An open instrument frame rides on a rotor that turns at up to 257 rpm. We need the short horizontal members that join its posts in pairs. The posts are square steel tubes, 50 x 50 mm with a 2.5 mm wall, and stand 460 mm apart, face to face; 19-inch units pass between them. The outermost members lie 475 mm from the rotor's axis and run at right angles to that radius, so they feel 35 g sideways. Besides its own weight a member may carry 10 kg of instruments, spread along it. Everything is joined for good and painted as one frame, indoors. Twenty-four a year.

At 35 g, 10 kg of instruments and the rail's own 1.3 kg make about 3.9 kN. Over 460 mm that bends the rail with 224 N m. Square tube of 40 x 40 x 2.5 mm has a section modulus of about 4,200 mm³, so it sees 53 MPa, low enough for welded S235. A square tube is equally stiff sideways and downward, though downward it bears only 1 g, which adds less than 2 MPa. At 40 mm it is also 10 mm narrower than the post, which leaves a 5 mm ledge on each side for the weld. The rail is sawn square to 460 mm, with no end shaping. Welding closes both ends, so a 5 mm hole in the middle of one face lets the hot air out; otherwise it would blow through the last of the weld.

The model, in OpenSCAD:

```openscad
// Cross rail, drawn upright along z from one end. In the frame it lies level, with the vent's face (-y) down.

$fn = 96;

RACK_X = 280;
POST = 50;
RAIL = 40;
RACK_WALL = 2.5;

TUBE_CORNER = 4;
CROSS_RAIL_L = 2 * (RACK_X - POST);
VENT_D = 5;

eps = 0.01;

module rounded_square(size, r) {
    offset(r = r)
        square(size - 2 * r, center = true);
}

module rail_vent(length) {
    translate([0, -RAIL / 2 - eps, length / 2])
        rotate([-90, 0, 0])
            cylinder(d = VENT_D, h = RACK_WALL + 1 + eps);
}

module square_tube(size, length) {
    linear_extrude(height = length)
        difference() {
            rounded_square(size, TUBE_CORNER);
            rounded_square(size - 2 * RACK_WALL, TUBE_CORNER - RACK_WALL);
        }
}

module cross_rail() {
    difference() {
        square_tube(RAIL, CROSS_RAIL_L);
        rail_vent(CROSS_RAIL_L);
    }
}

cross_rail();
```
